One shaft carries everything that turns in a servo motor: rotor, brake hub and encoder. Stations are mm behind the mounting face.

- Customer's hub: 14 h6 from -30, 20 long, M5 centre thread.
- Front bearing: 17 bore, 0 to 10. Its fit alone holds 68 N of rearward thrust.
- Rotor core: 18 bore, 16.5 to 60.5, passing 4.8 N m.
- Brake hub: 13 H7 bore, 67 to 73, passing 2.1 N m.
- Brake body: does not turn; bore 13.5, 76.5 to 94.5.
- Rear bearing: 10 bore, 95 to 101.
- Encoder sleeve: 6 bore, its floor at 106, held by an M3 screw that reaches 98.7. A dog on it, 3.24 off the axis, reaches forward to 101.7 and sets its angle.
- Load: 250 N radially at -20.
- Everything from the rotor back goes on from the rear.
- 20,000 a year.

Because the pieces go on from the rear, the diameters fall that way: 21, 18, 16.5, 13, 12, 10 and 6 mm. Nothing is dragged over a tighter seat than its own.

Strength is no issue. At the root of the 14 mm end the load bends it at 250 × 15 / 269 = 14 MPa. C45 bar, turned and then ground on its seats, is ample.

A 21 mm collar parts the front bearing from the core. The bearing's journal is 17.01 mm, since only its grip resists rearward thrust. The core's seat is turned to 18.04 mm and knurled, so that raised crests bite into the sheets. The hub's seat is 13.03 mm, at least 0.01 tight.

The 12 mm tail clears the brake body by 0.75 mm all round. Behind the rear bearing, a flat 3.2 mm off the axis drives the encoder's dog. A 0.8 mm fillet eases the step behind the customer's hub.

The model, in CadQuery:

```python
"""Shaft."""

from math import radians, tan
import cadquery as cq

PLAY = 0.04
GRIP = 0.04
HUB_GRIP = 0.03
JOURNAL = 0.01  # onto a bearing's bore; the front seat, whose grip holds the thrust, may be ground up to 0.006 smaller
LEAD_IN = 0.4
PITCH = {1.6: 0.35, 2: 0.4, 2.5: 0.45, 3: 0.5, 5: 0.8}  # ISO 261, coarse
DRILL_POINT = 140
FRONT_BEARING = (17, 35, 10, 22.8)  # 6003: bore, outside, width, over the inner ring
SHEET = 0.5
ROTOR_SHEETS = 88
ROTOR_AT = 16.5
CORE_BORE = 18
ROTOR_L = SHEET * ROTOR_SHEETS
SHAFT_D, SHAFT_OUT, SHAFT_USABLE, END_CHAMFER, SHOULDER_R = 14, 30, 25, 0.6, 0.8
END_SCREW, END_THREAD, END_SINK_D = 5, 12, 7.6
COLLAR_D, NECK_D, HUB_SEAT_D, TAIL_D, STUB_D = 21, 16.5, 13, 12, 6
REAR_BEARING, REAR_BEARING_AT = (10, 22, 6, 13.8), 95  # 6900
STUB_AT, STUB_THREAD, STUB_SINK_D = 103.2, 9.5, 3.8
DOG_FLAT, DOG_L = 3.2, 1.8  # a flat behind the rear bearing drives the encoder's shaft
HUB_AT = 67
HUB_L = 6
ENCODER_AT = 103.5
SLEEVE_SOCKET = 2.5
SLEEVE_SCREW = 3


def slope(angle):
    return tan(radians(angle))


def half_section(points):
    """(radius, z) points as a closed outline to revolve."""
    return cq.Workplane("XZ").polyline(points).close()


def drill_depth(size, thread):
    """To the end of the full diameter under a blind thread."""
    return thread + 2 * PITCH[size]


def tapped_hole(size, thread, sink_d):
    """A blind thread with its countersunk mouth at z = 0, pointing down."""
    core, floor = (size - PITCH[size]) / 2, -drill_depth(size, thread)
    return half_section([
        (0, 0), (sink_d / 2, 0), (size / 2, -(sink_d - size) / 2), (size / 2, -thread),
        (core, -thread), (core, floor), (0, floor - core / slope(DRILL_POINT / 2)),
    ]).revolve(360, (0, 0, 0), (0, 1, 0))


SHAFT_END_AT = ENCODER_AT + SLEEVE_SOCKET
SHAFT_STEPS = [  # diameter, from, to, lead-in; front to rear
    (SHAFT_D, -SHAFT_OUT, SHAFT_USABLE - SHAFT_OUT, END_CHAMFER),
    (FRONT_BEARING[0] + JOURNAL, SHAFT_USABLE - SHAFT_OUT, FRONT_BEARING[2], LEAD_IN),
    (COLLAR_D, FRONT_BEARING[2], ROTOR_AT, 0.2),
    (CORE_BORE + GRIP, ROTOR_AT, ROTOR_AT + ROTOR_L + 1, LEAD_IN),
    (NECK_D, ROTOR_AT + ROTOR_L + 1, HUB_AT, 0.2),
    (HUB_SEAT_D + HUB_GRIP, HUB_AT, HUB_AT + HUB_L + 1, 0.2),
    (TAIL_D, HUB_AT + HUB_L + 1, REAR_BEARING_AT, 0.2),
    (REAR_BEARING[0] + JOURNAL, REAR_BEARING_AT, STUB_AT, LEAD_IN),
    (STUB_D - PLAY / 2, STUB_AT, SHAFT_END_AT, 0.3)]


def shaft_outline():
    """(radius, z) from the front end to the rear: each step has its lead-in on the side away from the collar."""
    points = []
    for d, start, end, lead in SHAFT_STEPS:
        points += [(d / 2 - lead, start), (d / 2, start + lead)] if start <= FRONT_BEARING[2] else [(d / 2, start)]
        points += [(d / 2, end - lead), (d / 2 - lead, end)] if start >= FRONT_BEARING[2] else [(d / 2, end)]
    return points


def at_shoulder(edge):
    """The inner corner where the usable shaft end meets the front bearing's seat."""
    return (edge.geomType() == "CIRCLE"
            and abs(edge.Center().z - (SHAFT_USABLE - SHAFT_OUT)) < 1e-4
            and abs(edge.radius() - SHAFT_D / 2) < 1e-4)


shaft = (
    half_section([(0, -SHAFT_OUT), *shaft_outline(), (0, SHAFT_END_AT)])
    .revolve(360, (0, 0, 0), (0, 1, 0))
    .edges().filter(at_shoulder).fillet(SHOULDER_R)
)
end_hole = tapped_hole(END_SCREW, END_THREAD, END_SINK_D).rotate((0, 0, 0), (1, 0, 0), 180)
shaft = shaft.cut(end_hole.translate((0, 0, -SHAFT_OUT)))
shaft = shaft.cut(tapped_hole(SLEEVE_SCREW, STUB_THREAD, STUB_SINK_D).translate((0, 0, SHAFT_END_AT)))
shaft = shaft.cut(
    cq.Workplane("XY", origin=(0, DOG_FLAT, STUB_AT - DOG_L))
    .box(TAIL_D, TAIL_D, TAIL_D, centered=(True, False, False))
)

result = shaft
```
